Design the upper deck of a small quadcopter. It closes the body and carries the battery and an action camera, 225 g together, which press with 44 N in a hard landing.

From the body's centre, in mm, x across and y aft:

- It rests on M3 posts at (±11, -72), (±11.7, -26.5), (±11.7, 28) and (±8, 81.5).
- Round guards of 45 radius stand at its own level about (±58.7, ±45.9). It must not touch them.
- A 20 wide strap, centred at y = 8, passes through it and round a battery 31 wide, which lies on a 2 mm rubber pad, cut away where the strap passes.
- Two camera supports end in tabs 3.5 fore and aft by 2 across and 1 high, at (±10.5, -61 ±3.6), which need locating from below.
- A tilting 12 mm lens rises through its level forward of y = -67.
- Two 3.5 mm battery leads rise side by side at y = 75.

Every gram counts. Volume is 5,000 a year.

On eight posts, a flat plate of 2 mm phenolic laminate, cut on a router, is enough. It is most heavily stressed in the rear bay, 53.5 mm between posts, where windows leave 14 mm of width. With all 44 N at its middle, the stress is 44 x 53.5 / 4 / (14 x 2² / 6) = 63 MPa; the laminate bears about 100 MPa.

The guards shape the outline. It is 38 mm wide amidships and 26.8 mm between the front guards, which leaves 0.3 mm on each side. Notches at nose and tail let the lens and the battery leads through.

The strap slots are 6 x 21.5 mm, with inner edges 9.3 mm from the centre line. The webbing therefore rises outward to the battery's corners and pulls it down. The camera tabs enter blind pockets 1.1 mm deep, so they locate the supports without lifting the plate off its posts. Windows take out spare mass.

The model, in build123d:

```python
"""Top plate."""

from build123d import *

TOP_T = 2
M3_CLEAR = 3.2
NOSE_POST, FRONT_POST, TAIL_POST = (11, -72), (11.7, -26.5), (8, 81.5)
REAR_POST = (11.7, 28)
STANDOFFS = [(s * x, y) for x, y in (NOSE_POST, FRONT_POST, REAR_POST, TAIL_POST) for s in (1, -1)]
CORNER_R, WINDOW_R = 2, 0.8
TOP_HALF = [(4.5, -66), (7.8, -75.5), (14.2, -75.5), (14.2, -68), (13.4, -60), (13.4, -37), (19, -19), (19, 19),
            (15.6, 30), (13.2, 39), (11.5, 85.3), (4.9, 85.3), (3.6, 71.3)]
TOP_PAIRS = [[(2, -34.5), (5.5, -29.6), (9.5, -33.3), (9.5, -45.2), (2, -41.5)],
             [(2.2, -47), (8.8, -50.2), (5.6, -60.4), (2.2, -60.4)],
             [(2.2, 47), (8.7, 47), (8, 65), (3.6, 65)]]
TOP_MIDDLES = [[(1.2, -5.5), (4.8, -11.5), (2.9, -19)], [(2, 16), (4.8, 26), (2.9, 31)]]
STRAP_Y = 8
STRAP_W = 20
SLOT_INSIDE, SLOT_W, SLOT_L = 9.3, 6, STRAP_W + 1.5
CAMERA_W = 19
CAMERA_Y = -61
CHEEK_T = 2
TAB_PITCH = 7.2
TAB_PLAY = 0.1
TAB_SLOT_L = 5
TAB_UP = 1
CHEEK_X = (CAMERA_W + CHEEK_T) / 2


def whole(half):
    """A symmetric outline from its +x half."""
    return half + [(-x, y) for x, y in reversed(half)]


TABS = [(s * CHEEK_X, CAMERA_Y + e * TAB_PITCH / 2) for s in (1, -1) for e in (1, -1)]
STRAP_SLOTS = [(s * (SLOT_INSIDE + SLOT_W / 2), STRAP_Y) for s in (1, -1)]


def corners(sketch):
    """The vertices of a sketch at which its edges do not run on smoothly."""
    def way(edge, vertex):
        return edge.tangent_at(0 if (edge.position_at(0) - Vector(vertex)).length < 1e-4 else 1)
    found = []
    for vertex in sketch.vertices():
        a, b = [e for e in sketch.edges() if any((Vector(v) - Vector(vertex)).length < 1e-4 for v in e.vertices())]
        if abs(way(a, vertex).dot(way(b, vertex))) < 0.9999:
            found.append(vertex)
    return found


def rounded(points, radius):
    """A polygon with rounded corners, facing up."""
    if sum(a[0] * b[1] - a[1] * b[0] for a, b in zip(points, points[1:] + points[:1])) < 0:
        points = points[::-1]
    with BuildSketch() as shape:
        Polygon(*points, align=None)
        fillet(corners(shape.sketch_local), radius)
    return shape.sketch


def windows(pairs, middles):
    outlines = [[(s * x, y) for x, y in pair] for pair in pairs for s in (1, -1)] + [whole(half) for half in middles]
    return [rounded(outline, WINDOW_R) for outline in outlines]


def tab_slots():
    with BuildSketch() as slots:
        with Locations(*TABS):
            SlotOverall(TAB_SLOT_L, CHEEK_T + 2 * TAB_PLAY, rotation=90)
    return slots.sketch


with BuildPart() as plate:
    with BuildSketch():
        add(rounded(whole(TOP_HALF), CORNER_R + 0.8))
        add(windows(TOP_PAIRS, TOP_MIDDLES), mode=Mode.SUBTRACT)
        with Locations(*STRAP_SLOTS):
            RectangleRounded(SLOT_W, SLOT_L, WINDOW_R, mode=Mode.SUBTRACT)
    extrude(amount=TOP_T)
    extrude(tab_slots(), amount=TAB_UP + TAB_PLAY, mode=Mode.SUBTRACT)
    with Locations(*STANDOFFS):
        Hole(M3_CLEAR / 2)

result = plate.part
```
